The spray tank on our drone has a wide filler, and this is the disc that closes it. A separate threaded ring presses it down; the two become one piece in assembly.

Datum: the filler's axis, and the lid's face on the gasket as z = 0.

- Neck: its sealing face is at z = -2 when closed, from radius 47.3 to 52.
- Gasket: 3 mm closed-cell sponge, 87.2 mm bore and 99 mm outside, squeezed by 1 mm. It must stay on the lid when the lid is off.
- Strainer basket in the neck: inner radius 45.4 at the mouth, narrowing to 41.5 at 80 mm depth.
- Ring: bears on the lid's top from radius 45 outward and leaves room up to radius 49.8.
- Vent valve: snaps into a 10 mm hole in 3 mm of wall.

If the full drone tips over, the liquid pushes with about 46 N. All farm chemicals. 2,000 a year.

Farm chemicals and a joint to the ring suggest polypropylene: it resists most of them, and it welds to a ring of the same material.

A flat disc this wide would bow under the gasket and the liquid. I dish it instead: a ring-shaped trough, 17 mm deep outside, stiffens the lid while its walls stay near 3 mm. The dish tapers inward and clears the strainer.

The rim is 2.5 mm thick and 49.5 mm in radius, just inside the ring's room. Under it a short spigot of 89 mm diameter stretches the gasket's 87.2 mm bore by 2%, so the gasket stays on without glue.

The ring is welded to the rim's top by ultrasound, and for that the lid has an energy director: flat on flat, polypropylene melts in patches and the ring could tear off. So a pointed ridge runs all round the rim's top at 47.3 mm radius, about the middle of the ring's seat. It is 0.6 mm high and 1.2 mm wide at its foot, and melts first, against the ring's flat face.

The middle rises again to 1 mm above the gasket face and carries the vent's 10 mm hole. That puts the vent 15 mm above the trough's floor, out of the first splashes that collect there. One rib crosses the trough.

The model, in build123d:

```python
"""Filler lid. A dished lid with the vent in its middle."""

from build123d import *

FOAM_T = 3


def outline(plane, corners):
    """A sketch through corners (u, v) or (u, v, radius); a negative radius is a chamfer."""
    if sum(a[0] * b[1] - b[0] * a[1] for a, b in zip(corners, corners[1:] + corners[:1])) < 0:
        corners = corners[::-1]
    with BuildSketch(plane) as sketch:
        Polygon(*[c[:2] for c in corners], align=None)
        for u, v, radius in [c for c in corners if len(c) == 3 and c[2]]:
            (fillet if radius > 0 else chamfer)(sketch.vertices().sort_by_distance((u, v, 0))[0], abs(radius))
    return sketch.sketch


def oblong(u0, u1, v0, v1, radius=0):
    return [(u0, v0, radius), (u1, v0, radius), (u1, v1, radius), (u0, v1, radius)]


def level(z):
    return Plane.XY.offset(z)


def turned(profile, mode=Mode.ADD):
    """Revolves corners (radius, z) about z."""
    revolve(outline(Plane.XZ, profile), Axis.Z, mode=mode)


VENT_D, VENT_TOP, LID_R, LID_T, LID_SEAT = 10, 1, 49.5, 2.5, 44.5
WELD_R, WELD_W, WELD_H = 47.3, 1.2, 0.6  # the pointed ridge that melts first when the ring is welded on

with BuildPart() as part:
    turned([(VENT_D / 2, VENT_TOP), (24, VENT_TOP, 3), (26, -14, -0.8), (37.5, -14, -0.8), (42.5, LID_T, 2),
            (WELD_R - WELD_W / 2, LID_T), (WELD_R, LID_T + WELD_H), (WELD_R + WELD_W / 2, LID_T), (LID_R, LID_T), (LID_R, 0), (LID_SEAT, 0), (LID_SEAT, -FOAM_T),
            (39.5, -17, -1.2), (23.5, -17, -1.2), (21.5, VENT_TOP - 3, -0.8), (VENT_D / 2, VENT_TOP - 3)])
    rib = loft([outline(level(z).rotated((0, 0, 205)), oblong(near, far, -half, half)) for z, near, far, half in ((-15, 24.5, 39, 1.6), (0.5, 22.5, 43, 1.2))], mode=Mode.PRIVATE)
    add(rib)

result = part.part
```
